A robot hand needs the skeleton of its palm, 100 a year; take the wrist's seat as z = 0, x across the hand and y toward the palm. Four M4 screws come up through the seat at x −12.5 and 2.5, y −11 and 5, two 2 mm dowels stand 2 mm out of it at x −5, y −13 and 6.5, and above stand three finger drives, 20 mm wide and reaching from y −24.5 to 9.5, each with M1.6 threads 30 × 16 mm apart, their undersides at z 107.6 (x 0) and 105.4 (x ±41.6, leaning out by 5°). It also holds the thumb's hanger at x −20.6, y −24.7, z 113, the thumb's lower pivot at x −14.2, y −8.5, z 40, each by two M2.5 screws, and a circuit board behind, with holes 56 × 32 mm apart round z 60, while a grasped handle pushes back with 147 N at z 162 and the fingers arrive with their cables already on. Two M2 screws at x 22, z 92 and x −42, z 94 clamp it between the hand's two shells, whose posts end at y −11 and −8.5. The outer fingers' cables come through from the board in bushes 6 mm across, at x −37.7, z 99 and x 39, z 94.

The handle's moment decides the shape: 147 N × 162 mm is 24 N m at the seat. A flat 2.5 mm plate on a foot 24 mm wide would see about 880 MPa just above that foot.

So the 2.5 mm web gets ribs. One runs from the foot to the middle drive's shelf and reaches 13.5 mm in front of the web; a branch 3 mm wide and 10 mm deep goes to each outer shelf. The two front M4 screws lie 21 mm from the foot's back edge and take under 600 N each.

Shelves 3 mm thick carry the drives. A 3 mm beam joins them behind and takes the thumb's hanger. Cable slots in the outer shelves are open to the side, so that a wired finger drops in. The middle shelf runs on to the little finger's, which closes its slot; that slot reaches 5.5 mm past the drive, and the cable's loop drops through there. Four posts hold the board 5 mm off the web.

It is milled from 6061 in one piece, as joints between ribs and shelves would sit in the load's path. The leaning shelves each need their own set-up.

The part in CadQuery (millimetres):

```python
"""Palm frame. The wrist's seat lies at z = 20 here, so all heights are 20 more than in the brief."""

from math import radians, tan
import cadquery as cq

FINGER_PITCH, SPLAY = 45.7, 5              # between the knuckle axes; lean of the outer fingers and of the thumb's swing axis
KNUCKLE_Z, KNUCKLE_DROP = 174.4, 2.4       # knuckle axis of the middle finger; the outer two lie lower
THUMB_ROOT = (-16.7, 5, 88.5)              # where the thumb's first two axes cross
PITCH = {1.6: 0.35, 2: 0.4, 2.5: 0.45, 3: 0.5, 4: 0.7}
CORE = {1.6: 1.25, 2: 1.6, 2.5: 2.05, 3: 2.5, 4: 3.3}
CLEAR = {1.6: 1.8, 2: 2.4, 2.5: 2.9, 3: 3.4, 4: 4.5, 6: 6.6}
LEAD_IN = 0.3
DOWEL_L = 4
DOWEL_BORE = 2.02
PIN_ROOM = 0.5
NEAR = 9.5
HALF_T = 10
FACE = 12.25
MOUNT_NEAR, MOUNT_FAR, MOUNT_Y = 7.5, -22.5, 8
MOUNTS = [(x, y) for x in (MOUNT_NEAR, MOUNT_FAR) for y in (MOUNT_Y, -MOUNT_Y)]
HORN_IN = 12.45
HORN_OUT = 14.05
LINER = (6, 5.6, 4)
YOKE_FOOT = -22
BASE_SEAT = 1.5
BASE_GAP = BASE_SEAT - HORN_OUT + FACE     # from a yoke base's underside to its module's face
SWING_TOP = 15.5
PIVOT_TOP = -25.2
PIVOT_FOOT = -32
PIVOT_SCREW = 3.2
SHELF_T, PLATE_BACK, PLATE_FRONT, BEAM_FRONT, BEAM_T = 3, -11, -8.5, -24.7, 3
RIB_X, RIB_ROOT_X, RIB_FRONT, RIB_BLEND = 4, 2, 5, 3.2  # carries the payload's moment from the middle finger's shelf down to the foot
BRANCH_W, BRANCH_Y, BRANCH_KNEE, FORK_Z = 3, (-15, -5), (30.2, 98.5), 40  # a rib to each outer shelf, between the main board and the thumb's sweep
BRANCH_HIP = (-20.2, 53)                   # the index finger's rib passes between the pivot block and the shell's boss
SPINE_X, FOOT_BACK, FOOT_FRONT, FOOT_TOP = (-17, 7), -16, 9.5, 31.5
FOOT_SCREWS, FOOT_DOWELS = [(x, y) for x in (-12.5, 2.5) for y in (-11, 5)], ((-5, -13), (-5, 6.5))
MAIN_BOARD_Z = 80
MAIN_HOLES = (28, 16)
STANDOFF = 5
POST_D, POST_BLEND = 5.5, 2.1
SHELL_SCREWS = ((22, 112), (-42, 114))     # clamp the frame between the shells, under the palm panel
CORE_TOP = 20


def plate(sketch, y0, y1):
    """A sketch in X and Z, extruded from y0 toward -Y as far as y1."""
    return cq.Workplane("XZ", origin=(0, y0, 0)).placeSketch(sketch).extrude(y0 - y1)


def span(x0, x1, y0, y1, radius=0):
    sketch = cq.Sketch().push([((x0 + x1) / 2, (y0 + y1) / 2)]).rect(abs(x1 - x0), abs(y1 - y0)).reset()
    if radius:
        sketch.vertices().fillet(radius).reset()
    return sketch


def outline(*corners):
    """A polygon; a corner given as ((x, y), radius) is rounded."""
    points = [c[0] if isinstance(c[0], tuple) else c for c in corners]
    if sum(a[0] * b[1] - a[1] * b[0] for a, b in zip(points, points[1:] + points[:1])) < 0:
        points.reverse()
    sketch = cq.Sketch().face(cq.Wire.makePolygon([cq.Vector(*p) for p in points], close=True))
    for at, radius in (c for c in corners if isinstance(c[0], tuple)):
        sketch.vertices(cq.NearestToPointSelector((*at, 0))).fillet(radius).reset()
    return sketch


def discs(d, *centres):
    return cq.Sketch().push(centres).circle(d / 2).reset()


def turned(*profile):
    """A body of revolution about Z through (radius, z)."""
    return cq.Workplane("XZ").polyline(profile).close().revolve(360, (0, 0, 0), (0, 1, 0))


def bore(d, depth, lead=LEAD_IN):
    """Cutter for a flat-bottomed seat that goes up from z = 0, with its lead-in."""
    return turned((0, 0), (d / 2 + lead, 0), (d / 2, lead), (d / 2, depth), (0, depth))


def dowel_hole():
    return bore(DOWEL_BORE, (DOWEL_L + PIN_ROOM) / 2)


def tapped(d, depth):
    """Cutter for a blind thread that goes up from z = 0, with the tap drill's run-on and point."""
    core, floor = CORE[d] / 2, depth + 2 * PITCH[d]
    return turned((0, 0), (d / 2, 0), (d / 2, depth), (core, depth), (core, floor), (0, floor + core * tan(radians(20))))


PIVOT_HOLES = [((PIVOT_TOP + PIVOT_FOOT) / 2, z) for z in (PIVOT_SCREW, -PIVOT_SCREW)]
FINGERS = {"index": -1, "middle": 0, "little": 1}
UPRIGHT = cq.Location(cq.Plane((0, 0, -FACE), (0, 1, 0), (0, 0, 1)))  # output along the digit, its face at z = 0
OUTWARD = cq.Location(cq.Plane((0, 0, 0), (0, -1, 0), (-1, 0, 0)))  # the thumb's Z points away from the palm


def finger_root(name):
    way = FINGERS[name]
    return cq.Location((way * FINGER_PITCH, 0, KNUCKLE_Z - abs(way) * KNUCKLE_DROP), (0, 1, 0), way * SPLAY)


def root_module(name):
    return finger_root(name) * cq.Location((0, 0, YOKE_FOOT + BASE_GAP)) * UPRIGHT


SWING_AXIS = cq.Location(THUMB_ROOT, (0, 1, 0), -SPLAY)
SWING_MODULE = SWING_AXIS * cq.Location(cq.Plane((0, 0, SWING_TOP + HORN_IN), (0, 1, 0), (0, 0, -1)))
PIVOT = SWING_AXIS * OUTWARD


def spot(frame, x=0, y=0, z=0):
    return tuple((frame * cq.Location((x, y, z))).toTuple()[0])


BOARD_POSTS = [(x, MAIN_BOARD_Z + z) for x in (MAIN_HOLES[0], -MAIN_HOLES[0]) for z in (MAIN_HOLES[1], -MAIN_HOLES[1])]
WEB_WAYS = {"index": (-37.7, 119), "middle": (0, 114), "little": (39, 114)}    # where each finger's harness passes the web: x, z
SHELF_HALF, SHELF_UNDER = HALF_T - 0.3, -FACE - SHELF_T
WEB_WINDOWS = (((-21, 67), (0, 67), (0, 92), (-24, 92)), ((10, 63), (25, 98), (10, 98)), ((-4, 103), (3, 103), (3, 117), (-4, 117)), ((10, 103), (17, 103), (17, 117), (10, 117)),
               ((-14.5, 45), (0, 45), (0, 53), (-18, 53)))  # x, z
HARNESS_SLOT, SLOT_DEPTH = (-19.5, -13.5, -15.5, 6), 4.5  # runs out past the drive's side, so that a wired finger drops into it
AXIS_WINDOW = (-4, 4, -4, 4)
SHELF_SCREWS = [(y, -FACE - 4.5) for y in (3.4, -3.4)]


def shelf_holes():
    """Screws of a module that stands on a shelf, and the harness window on its axis."""
    return span(*AXIS_WINDOW, 2.1).push(MOUNTS).circle(CLEAR[1.6] / 2).reset()


def make_palm_frame():
    def seat(module, way, z=SHELF_UNDER):
        return spot(module, 0, -way * SHELF_HALF, z)[::2]

    def shelf(left, right):
        return outline(seat(*left, -FACE), seat(*right, -FACE), seat(*right), seat(*left))

    index, middle, little = modules = [root_module(name) for name in FINGERS]
    (left, right), (knee, knee_z), (hip, hip_z), under = SPINE_X, BRANCH_KNEE, BRANCH_HIP, seat(middle, 1)[1]
    crotch = (right, FORK_Z + BRANCH_W * (knee_z - FORK_Z) / (knee + BRANCH_W - right))

    def head(module, way, bridge=()):
        """A branch's corners from its knee on: up its outer side, round the shelf and any bridge beyond it, and down its inner side."""
        return [((way * (knee + BRANCH_W), knee_z), 20), (seat(module, way * (BRANCH_W / SHELF_HALF - 1)), RIB_BLEND), seat(module, way), seat(module, way, -FACE),
                seat(module, -way, -FACE), *bridge, seat(module, -way), ((way * knee, knee_z), 20)]

    def branches(*fork, bridge=()):
        return outline((left, CORE_TOP), (right, CORE_TOP), ((right, FORK_Z), 6.5), *head(little, 1, bridge), *fork, ((left + BRANCH_W, FORK_Z), RIB_BLEND), (BRANCH_HIP, 20),
                       *head(index, -1)[::-1], ((hip - BRANCH_W, hip_z), 20), ((left, FORK_Z), 6.5))

    web = outline((left, CORE_TOP), (right, CORE_TOP), ((right, FORK_Z), 6.5), ((31.5, 61), 4), ((31.5, 67.5), 3), ((23, 73), 4), ((35.5, 99), 20), ((49, 114), 6), seat(little, 1), seat(little, -1), seat(middle, 1), seat(middle, -1),
                  ((-7, 99.5), 3.2), ((-knee, knee_z), 3.2), seat(index, 1), seat(index, -1), ((-49.5, 110), 4), ((-34, 92), 6.5), ((-32, 61), 5), BRANCH_HIP, (left, FORK_Z))
    rib = outline((left, CORE_TOP), (right, CORE_TOP), ((right, under), 2.6), seat(middle, 1), seat(middle, 1, -FACE), seat(middle, -1, -FACE), seat(middle, -1),
                  ((RIB_X, under), RIB_BLEND), ((RIB_X, MAIN_BOARD_Z), 20), ((RIB_ROOT_X, FOOT_TOP), 6.5), (left, FOOT_TOP))

    # blended into the shelves and the board's posts, save the one post that stands clear of the branches
    blank = branches(((right - BRANCH_W, FORK_Z), 6.5), bridge=(seat(middle, 1, -FACE), seat(middle, 1)))
    blank.push([BOARD_POSTS[0], *BOARD_POSTS[2:]]).circle(POST_D / 2).reset().clean()
    behind = cq.Sketch()
    for face in blank:
        for grown in face.outerWire().offset2D(POST_BLEND):
            for wire in grown.offset2D(-POST_BLEND):
                behind.face(wire)

    frame = plate(web, PLATE_FRONT, PLATE_BACK)
    for window in WEB_WINDOWS:
        frame = frame.cut(plate(outline(*((corner, RIB_BLEND) for corner in window)), PLATE_FRONT, PLATE_BACK))
    front_branches = branches((crotch, RIB_BLEND), (right, knee_z), (RIB_X, knee_z), (RIB_X, FOOT_TOP), ((left + BRANCH_W, FOOT_TOP), RIB_BLEND))
    frame = (
        frame.union(plate(rib, RIB_FRONT, PLATE_FRONT))
        .union(plate(front_branches, BRANCH_Y[1], PLATE_FRONT))
        .union(plate(behind, PLATE_FRONT, BRANCH_Y[0]))
        .union(plate(span(*SPINE_X, CORE_TOP, FOOT_TOP), FOOT_FRONT, RIB_FRONT))
        .union(plate(span(*SPINE_X, CORE_TOP, FOOT_TOP), PLATE_BACK, FOOT_BACK))
    )
    for module in modules:
        frame = frame.union(plate(shelf((module, -1), (module, 1)), NEAR, BEAM_FRONT))
    beam = outline(*(seat(module, way) for module in modules for way in (-1, 1)),
                   (seat(little, 1, 5 - FACE), 2), ((10, 137), 20), ((-32, 137), 10), (seat(index, -1, 5 - FACE), 2))
    frame = (
        frame.union(plate(shelf((middle, 1), (little, -1)), PLATE_FRONT, BEAM_FRONT))
        .union(plate(beam, BEAM_FRONT, BEAM_FRONT - BEAM_T))
        .union(plate(discs(POST_D, *BOARD_POSTS), PLATE_BACK, PLATE_BACK - STANDOFF))
    )

    for module in modules:
        top = cq.Workplane(cq.Plane(module * cq.Location((0, 0, -FACE))))
        frame = frame.cut(top.placeSketch(shelf_holes()).extrude(-SLOT_DEPTH))
        frame = frame.cut(top.placeSketch(span(*HARNESS_SLOT, 2.9)).extrude(-SLOT_DEPTH))
    for d, centres in ((LINER[0], [WEB_WAYS["index"], WEB_WAYS["little"]]), (2, BOARD_POSTS), (CLEAR[2], SHELL_SCREWS), (CLEAR[2.5], [spot(PIVOT, 0, *at)[::2] for at in PIVOT_HOLES])):
        frame = frame.cut(plate(discs(d, *centres), PLATE_FRONT, PLATE_BACK - STANDOFF))
    frame = frame.cut(plate(discs(CLEAR[2.5], *(spot(SWING_MODULE, 0, *at)[::2] for at in SHELF_SCREWS)), BEAM_FRONT, BEAM_FRONT - BEAM_T))
    for cutter, centres in ((tapped(4, 8.5), FOOT_SCREWS), (dowel_hole(), FOOT_DOWELS)):
        for at in centres:
            frame = frame.cut(cutter.translate((*at, CORE_TOP)))
    return frame


result = make_palm_frame()
```
